This is the main beam of a hand-swung crane arm. Datum: x = 0 at the shoulder axis, x forward.

A plate is welded across the rear end at x = −140. Its bolts stand 95 either side of centre with 18 mm hexagon heads on the beam's side, and need a socket. Another plate, 180 wide, closes the front end at x = 925. A 120 wide pad is welded underneath from x = −125 to 275 and carries the shoulder bearing.

The beam sees 3.5 kN m of bending at the shoulder, and 4.1 in the load test. With the elbow bent it also sees 1.5 kN m of twist along its whole free length.

A 5 mm cable enters through the rear plate and leaves upward at x = 640, y = −35, through a grommet for a 14 hole. Fitters must reach it by hand near x = 30, under a bolted lid of 130 × 104 with M6 screws at ±45 and ±38. Indoors, 200 a year.

Twist decides the section. An IPE 140 has a torsion constant of only 24,500 mm⁴, so 1.5 kN m over the 650 mm free length would turn it by more than 25°. A closed tube carries the same twist at 1.5 kN m / (2 × 134² × 6) = 7 MPa.

I take S235 square tube, 140 × 6 with 12 mm corners, sawn to 1,065. Its flat sides suit fillet welds, and its 140 width leaves about 15 mm beside the rear bolts' heads.

The hand hole is 60 across in the top wall, with four M6 threads round it. Even if the load test's full 4.1 kN m acted there and the lid gave no help, the stress would be about 43 MPa. The cable's 14 hole lies far forward, where bending is lower.

Apart from sawing, the tube needs only these six holes, all from one side.

CAD program (CadQuery, mm):

```python
"""Inner arm."""

import cadquery as cq


def four(x, y):
    return [(-x, -y), (x, -y), (x, y), (-x, y)]


INNER, INNER_WALL, INNER_R, INNER_X = 140, 6, 12, (-140, 925)
HAND_HOLE_X = 30
HAND_HOLE_D = 60
LID_SCREWS = four(45, 38)
ARM_CABLE, GROMMET_HOLE = (640, -35), 14


def bar(width, radius):
    """A square bar with rounded corners, as long as the arm."""
    return (
        cq.Workplane("YZ", origin=(INNER_X[0], 0, 0))
        .rect(width, width)
        .extrude(INNER_X[1] - INNER_X[0])
        .edges("|X")
        .fillet(radius)
    )


arm = bar(INNER, INNER_R).cut(bar(INNER - 2 * INNER_WALL, INNER_R - INNER_WALL))
arm = (
    arm.copyWorkplane(cq.Workplane("XY", origin=(HAND_HOLE_X, 0, INNER / 2)))
    .circle(HAND_HOLE_D / 2)
    .cutBlind(-INNER_WALL)  # to draw the handle cable through
    .pushPoints(LID_SCREWS)
    .circle(6 / 2)
    .cutBlind(-INNER_WALL)  # M6
)
arm = (
    arm.copyWorkplane(cq.Workplane("XY", origin=(*ARM_CABLE, INNER / 2)))
    .circle(GROMMET_HOLE / 2)
    .cutBlind(-INNER_WALL)
)

result = arm
```
